The deck of a crawler carrier must come off its chassis, which ends in four posts. Each post has a cap, 12 mm thick and 220 by 200 mm, with four 17.5 mm holes spaced 100 mm along the machine and 152 mm across. M16×30 bolts come up through them from below. Above each cap runs a lengthwise tube of the deck, 100 mm wide and centred on it. Cross tubes, 60 mm wide, meet both its sides, with their undersides level with its own; the nearest ones' middle is 30 mm forward of the cap's at the rear posts, and 85 mm at the front ones. Design the piece between tube and cap, 240 a year. It passes down 32 kN when laden. When the machine is lifted by its deck, the chassis hangs from these joints with up to 15 kN on one. Mud and water reach it.

Nuts above the joint would be hard to hold beside the tube, so the foot itself carries the threads. It is a flat S355 plate, 20 mm thick, laser cut and welded under the tube.

The bolts pass 12 mm of cap and have 18 mm left, all of it engaged in the 20 mm plate. That is more than one diameter, and the bolt ends don't stand out on top.

The holes lie 76 mm from the centre and the tube's side at 50 mm, so in lifting the plate bends over a lever of 26 mm. With 7.5 kN a side that is 195 N m on a section of 220 × 20² / 6, only 13 MPa. The thread, not the bending, sets the thickness.

The outline repeats the cap's 220 × 200 mm, which leaves 24 mm from each hole's centre to the edge. At the rear posts the cross tubes cover the two forward holes, between 0 and 60 mm from the foot's middle, so a drill could not come out above once the foot is welded on. The threads are therefore tapped right through beforehand, and the feet are bolted to the caps while they are welded to the deck, so all sixteen bolts find their holes.

The model, in FreeCAD:

```python
"""Deck foot."""

import FreeCAD as App
import Part
from FreeCAD import Vector

SIDES = (-1, 1)  # left, right
CROSS_WS = (200, 150)
FOOT_T = 20
CAP_W = 200
CAP_BOLTS = (100, 152)


def rounded(w, h, r, t):
    """A plate centred on the origin, its upright edges rounded."""
    plate = Part.makeBox(w, h, t, Vector(-w / 2, -h / 2, -t / 2))
    upright = [e for e in plate.Edges if abs(e.BoundBox.ZLength - t) < 0.01]
    return plate.makeFillet(r, upright)


def grid(dx, dy, d):
    return [(i * dx / 2, j * dy / 2, d) for i in SIDES for j in SIDES]


thickness = FOOT_T
holes = grid(*CAP_BOLTS, 16)

piece = rounded(CROSS_WS[0] + 20, CAP_W, 12, thickness)
for x, y, d in holes:
    piece = piece.cut(Part.makeCylinder(d / 2, thickness + 2, Vector(x, y, -thickness / 2 - 1)))

result = piece
Part.show(result)
```
